Bare cable tongues of neighbouring poles stand 15 mm apart on a 690 V switch. An insulating wall must stand between them.

Datum: the switch's cross axis; X forward, Y outward along the tongues.
- Tongues lie at X −10 to −7 and end at Y 86.5. The way round the wall from one to the next must be at least 30 mm.
- The wall plugs in along Y, into a groove 2.1 mm wide, from X −23.1 to 14.4 and down to Y 37.8.
- In the groove stands a boss, 9 mm across, at X 6, Y 44. Its front inner quarter is squared to X 10.5 and ends in a flat ledge at Y 41.
- The housing's end face is at Y 53. From X 26 forward it steps out to Y 61.9.
- On the end face a collar sheathes each tongue out to Y 59, from X −14.5 to −2.5. Neighbouring collars leave 2.4 mm between them for the wall.
- The mounting plate is at X −37; covers begin at X 35.
- Fitted by hand; must not fall out. Flame-retardant.
- 120,000 a year.

A flat plate does the job, so it is moulded in PC V0, 2 mm thick for the 2.1 mm groove. PC insulates and is tough enough for a snap.

The wall runs from X −27 to 31 and out to Y 111.5. That is 25 mm past the tongue ends and 17 mm behind them, so the way round its outer edges exceeds 2 × 17 = 34 mm. Its lower front corner is cut off at a slant to clear the housing's step at X 26.

The foot fills the groove down to Y 38 and straddles the boss. A notch for the boss that reached up to the housing's end face over its whole width would open a shorter way under the wall: 12 mm over the collar's front edge and down to the notch, and 6.5 mm sideways, on either side of the 2 mm plate. That would make 2 × √(12² + 6.5²) + 2 = 29.3 mm, 0.7 mm too little. So the notch is filled down to Y 49 from its rear side to X 8.5. This clears the boss by 0.5 mm, and the slot that remains beside the prong leaves it its full length. The 12 mm grow to 15.2 mm down to the notch and 17 mm to the slot, so the way through the notch is at least 2 × √(15.2² + 6.5²) + 2 = 35.1 mm. The shortest way then leads behind the foot at X −23, 14.9 mm over the collar's rear edge: 2 × √(14.9² + 6.5²) + 2 = 34.5 mm. On the front side a prong 2.7 mm wide ends in a hook that catches 0.6 mm under the ledge. Over its 12.1 mm length the snap strains it by 1.5 × 2.7 × 0.6 / 12.1² = 1.7%. Hook and prong lie in the plane of the plate, so a plain two-part mould opening across its thickness forms everything.

CAD program (OpenSCAD, mm):

```openscad
// Phase barrier.

$fn = 96;

END = 53;
TIE_X = 6;
TIE_Y = 44;
TIE_LAND = 9;
TIE_LEDGE = 3;
BARRIER_X = [-27, 31];
BARRIER_END = 111.5;
BARRIER_T = 2;
BARRIER_FOOT = [-23, 13.4, 38];

rear = BARRIER_X[0];
front = BARRIER_X[1];
heel = BARRIER_FOOT[0];
toe = BARRIER_FOOT[1];
low = BARRIER_FOOT[2];
near = TIE_X - TIE_LAND / 2 - 0.1;
far = TIE_X + TIE_LAND / 2 + 0.2;
catch = TIE_Y - TIE_LEDGE - 0.1;
roof = TIE_Y + TIE_LAND / 2 + 0.5;  // of the notch for the boss
slot = far - 2.2;  // rear side of the slot that gives the prong its length

function xy(p) = [p[0], p[1]];
function unit(v) = v / norm(v);

// The points of an arc of radius r that rounds corner c between its neighbours a and b.
function round_corner(a, c, b, r) =
    let (
        u = unit(a - c),
        v = unit(b - c),
        angle = acos(u * v),
        centre = c + unit(u + v) * r / sin(angle / 2),
        first = c + u * r / tan(angle / 2) - centre,
        start = atan2(first[1], first[0]),
        sweep = -sign(cross(u, v)) * (180 - angle),
        steps = ceil($fn * abs(sweep) / 360)
    )
    [for (i = [0:steps]) centre + r * [cos(start + sweep * i / steps), sin(start + sweep * i / steps)]];

// A polygon of corners [x, y], or [x, y, radius] where they are round.
module outline(corners) {
    n = len(corners);
    polygon([
        for (i = [0:n - 1])
            let (c = corners[i])
            each len(c) == 3
                ? round_corner(xy(corners[(i + n - 1) % n]), xy(c), xy(corners[(i + 1) % n]), c[2])
                : [c]
    ]);
}

module barrier() {
    linear_extrude(height = BARRIER_T, center = true)
        union() {
            outline([[rear, END], [front - 10, END], [front, END + 20, 6],
                     [front, BARRIER_END, 3], [rear, BARRIER_END, 2]]);
            // foot, with a prong that snaps round the tie boss; the low roof over the boss
            // keeps the way from tongue to tongue long
            outline([[heel, END], [heel, low, 1], [near, low, 1], [near, roof, 1],
                     [slot, roof, 1], [slot, END, 1],
                     [far, END, 1], [far, catch], [far - 0.8, catch],
                     [far - 0.8, catch - 0.5], [far + 0.5, low], [toe, low],
                     [toe, END], [toe, END + 2], [heel, END + 2]]);
        }
}

barrier();
```
